- A 10 kg gearmotor lies across a robot's side frame, bolted by its front face to one plate. This part steadies its rear end in the other plate.
- Datum: the motor's axis, at the far plate's outer face, 230 mm behind the mounting face.
- Motor's rear cover: round, 100 mm in diameter, reaching about 40 mm past the plate.
- Plate: stainless, 4 mm thick, with a 106 mm hole and three M4 threads on a 122 mm circle, one straight up.
- It goes on over the cover after the motor is bolted in, and comes off first.
- Load: about 150 N on rough ground. No torque.
- Splashed with mud; 10 a year.

The motor is already fixed at its front face, so this part must not pull its tail aside; it should only stop it nodding. That suits a loose ring: a 100.6 mm bore leaves 0.3 mm all round, and 4.5 mm holes for M4 let the ring settle round the motor before it is tightened. It also closes most of the 3 mm gap in the plate's hole.

At 140 mm outside, the ring overlaps the hole by 17 mm and leaves nearly 7 mm of metal outside the screws. It is 6 mm thick, so the motor's 150 N rests on 6 mm of rim, not on the edge of thin sheet.

Aluminium 6061 is harder than the cover's paint and may rub it through where they touch, but it is no harder than the aluminium beneath. It goes uncoated: wet mud between it and the stainless plate will pit it slowly, and 6 mm can spare that. The part is a flat ring with three holes, so the laser finishes it.

The model, in CadQuery:

```python
"""Motor collar."""

import cadquery as cq

HOLE = {3: 3.4, 4: 4.5, 5: 5.5, 6: 6.6, 8: 9, 10: 11, 12: 13.5, 14: 15.5}  # clearance holes
MOTOR_D = 100
COLLAR_D, COLLAR_T, COLLAR_CIRCLE = 140, 6, 122

result = (
    cq.Workplane("XY")
    .circle(COLLAR_D / 2)
    .circle((MOTOR_D + 0.6) / 2)
    .extrude(COLLAR_T)
    .polarArray(COLLAR_CIRCLE / 2, 90, 360, 3)
    .circle(HOLE[4] / 2)
    .cutThruAll()
)
```
